Two lip seals keep pool water out of a motor housing where an 8 mm shaft leaves it. They need a spacer between them and the bearing, and something to keep them in. One part should do both jobs: two for each shaft, four in a product, 120,000 a year.

From the bearing's outer face:
- the ABS bore is 21.96 mm across and ends at 15.5 mm, flaring over its last 0.8 mm;
- the two seals are 8 × 22 mm and 6 mm long each;
- only the bearing's outer ring, outside 19 mm diameter, may be touched; the inner ring turns with the shaft, at up to 2,700 rpm.

At 4 m depth, water pushes the seals toward the bearing with 13 N. The outer disc meets pool water. There is no room for a screw or a clip.

Each seal may be 0.2 mm over its 6 mm. The bore's 15.5 mm less 12.4 mm for two such seals leaves 3.1 mm, so each disc is 1.55 mm thick. It is pressed in: 22.04 mm in a 21.96 mm bore. It is ABS like the housing, so both swell and shrink together. Under the lasting squeeze ABS creeps, though, and part of the grip fades over the years. How much is left has to be measured on aged pieces.

One face has a recess 19 mm across and 0.6 mm deep. Toward the bearing, only the rim then touches, on the outer ring, and carries the seals' 13 N there. The moulding gate sits in this recess, where its mark disturbs nothing. The hole is 9 mm, 0.5 mm clear of the shaft all round. A 0.3 mm chamfer on the recessed side starts the disc in the bore.

The outer disc is the weak one. Pressed home on the seals, it grips between its chamfer and the bore's flare over only 0.85 mm, and over 0.45 mm with the thickest seals. Water pressure helps, as it pushes the seals inward, away from this disc.

Discs of 1.75 mm would fill the bore with no play beside seals of 6 mm. The thickest seals would then leave the outer disc 0.4 mm proud of the bore, with only 0.25 mm of grip. At 1.55 mm it ends flush with the thickest seals, and 0.4 mm inside the bore with seals of 6 mm, so the punch that presses it home has to enter the bore.

The model, in CadQuery:

```python
"""Seal disc. One backs the seals and touches only the bearing's outer ring; a second keeps them in."""

import cadquery as cq

SEAT_D = 22
SEAT_Z = 27.5
RING_W = 7
SEAL_W = 6
SEAL_OVER = 0.2  # a seal may be so much wider
NOSE_END = 57
SHOULDER_D = 18
SEAT_BORE, JOURNAL_END = SEAT_D - 0.04, SEAT_Z + 2 * RING_W
SEAL_DISC_T, SEAL_DISC_RELIEF = (NOSE_END - JOURNAL_END - 2 * (SEAL_W + SEAL_OVER)) / 2, 0.6
SHAFT_D = 8


disc = (
    cq.Workplane("XY")
    .circle(SEAT_BORE / 2 + 0.04)
    .circle(SHAFT_D / 2 + 0.5)
    .extrude(SEAL_DISC_T)
    .faces("<Z")
    .edges(cq.selectors.RadiusNthSelector(-1))
    .chamfer(0.3)
)
relief = cq.Workplane("XY").circle((SHOULDER_D + 1) / 2).extrude(SEAL_DISC_RELIEF)

result = disc.cut(relief)
```
